This is the lid in the filler cap of a drone's spray tank: a ring nut presses it with about 70 N on a foam ring that reaches from 109 to 120 mm diameter on the neck and is 2.1 mm thick when squeezed. The nut has an M120 x 3 thread, 116.75 mm across its crests, and above it a 120 mm bore under an inward flange 3.5 mm thick with a 108.8 mm opening, and the lid must stay in the nut when it is unscrewed; a push-in breather needs an 8 mm hole through a 2 mm wall at the centre. Inside the neck hangs a strainer, 104 mm wide for the first 6 mm below the neck's top and narrowing to 78 mm at 16 mm; the liquid is pesticide, and 200 lids are made a year.

The lid is round all over, and at 200 a year I turn it from polypropylene bar, one face in each chucking, rather than pay for another mould. PP resists the spray.

A flange 116 mm across and 2 mm thick presses the foam from 109 mm outward and passes the crests of the nut's thread with 0.75 mm to spare on the diameter. Above it stands a rim of 109 mm, 0.2 mm larger than the nut's opening. It presses in, so that lid and nut come off as one piece, but a fixed 109 mm doesn't suit every nut: the moulded opening can scatter by some 0.3 mm either way, and one over 109 mm lets the lid drop out. So before a batch of lids is turned, its nuts are measured and the widest opening among them is entered in the program, which makes the rim 0.2 mm larger: 109 mm for the nominal 108.8 mm. If the openings in a batch differ by the whole 0.6 mm, the narrowest nut gets 0.8 mm of press, or 0.7% of its diameter, which PP bears. The rim ends 3.4 mm above the nut, with both edges chamfered.

The middle is dished: the underside of its floor lies 8 mm below that of the flange. The sloping wall makes the lid stiffer than a flat disc. The dish is 95 mm wide at its underside, so it stays clear of the strainer. The floor is 2 mm thick and has the breather's 8 mm hole at its centre.

The model, in build123d:

```python
"""Cap dish."""

import math
from build123d import *

VENT_D = 8
CAP_SEAT, DISH_T, DISH_RIM, DISH_FLOOR = 2.1, 2, 11, -4  # heights over the neck, and the dish's wall
NUT_OPENING = 108.8  # nominal; before a batch is turned, enter the widest opening measured among its nuts
DISH_D, DISH_BEAD_D, DISH_WELL = 116, NUT_OPENING + 0.2, (102, 92)


def corner(before, at, after, radius):
    """Where an arc of that radius leaves the first side, its middle, and where it meets the second."""
    back, on = (before - at).normalized(), (after - at).normalized()
    half = math.radians(back.get_angle(on)) / 2
    return at + back * radius / math.tan(half), at + (back + on).normalized() * radius * (1 / math.sin(half) - 1), at + on * radius / math.tan(half)


def outline(points, plane=Plane.XY, radius=0):
    """A face through the points, its corners rounded by one radius or by a radius each."""
    points = [Vector(p) for p in points]
    radii = radius if isinstance(radius, list) else [radius] * len(points)
    turns = [corner(points[k - 1], p, points[(k + 1) % len(points)], r) if r else (p, p, p) for k, (p, r) in enumerate(zip(points, radii))]
    edges = [Edge.make_three_point_arc(*turn) for turn, r in zip(turns, radii) if r]
    edges += [Edge.make_line(a[2], b[0]) for a, b in zip(turns, turns[1:] + turns[:1])]
    face = Face(Wire(edges))
    return plane * (face if face.normal_at().Z > 0 else -face)


def turned(profile, axis=Axis.Z, mode=Mode.ADD):
    """Revolves (radius, height) points about Z or X."""
    face = outline(profile, Plane.XZ) if axis == Axis.Z else outline([(h, r) for r, h in profile])
    revolve(face, axis, mode=mode)


CAP_FLANGE = CAP_SEAT + DISH_T
DISH_UNDER = [(DISH_WELL[1] / 2 + 1.5, DISH_FLOOR - DISH_T), (DISH_WELL[1] / 2 + 4.5, CAP_SEAT), (DISH_D / 2, CAP_SEAT)]
DISH_BEAD = [(DISH_BEAD_D / 2 - 1.2, DISH_RIM), (DISH_BEAD_D / 2, DISH_RIM - 1.2), (DISH_BEAD_D / 2, CAP_FLANGE), (DISH_D / 2, CAP_FLANGE)]
DISH_INSIDE = [(DISH_WELL[0] / 2 + 0.8, DISH_RIM), (DISH_WELL[0] / 2 - 0.4, DISH_RIM - 1.2), (DISH_WELL[1] / 2, DISH_FLOOR)]

with BuildPart() as dish:
    turned([(VENT_D / 2, DISH_FLOOR - DISH_T)] + DISH_UNDER + DISH_BEAD[::-1] + DISH_INSIDE + [(VENT_D / 2, DISH_FLOOR)])

result = dish.part
```
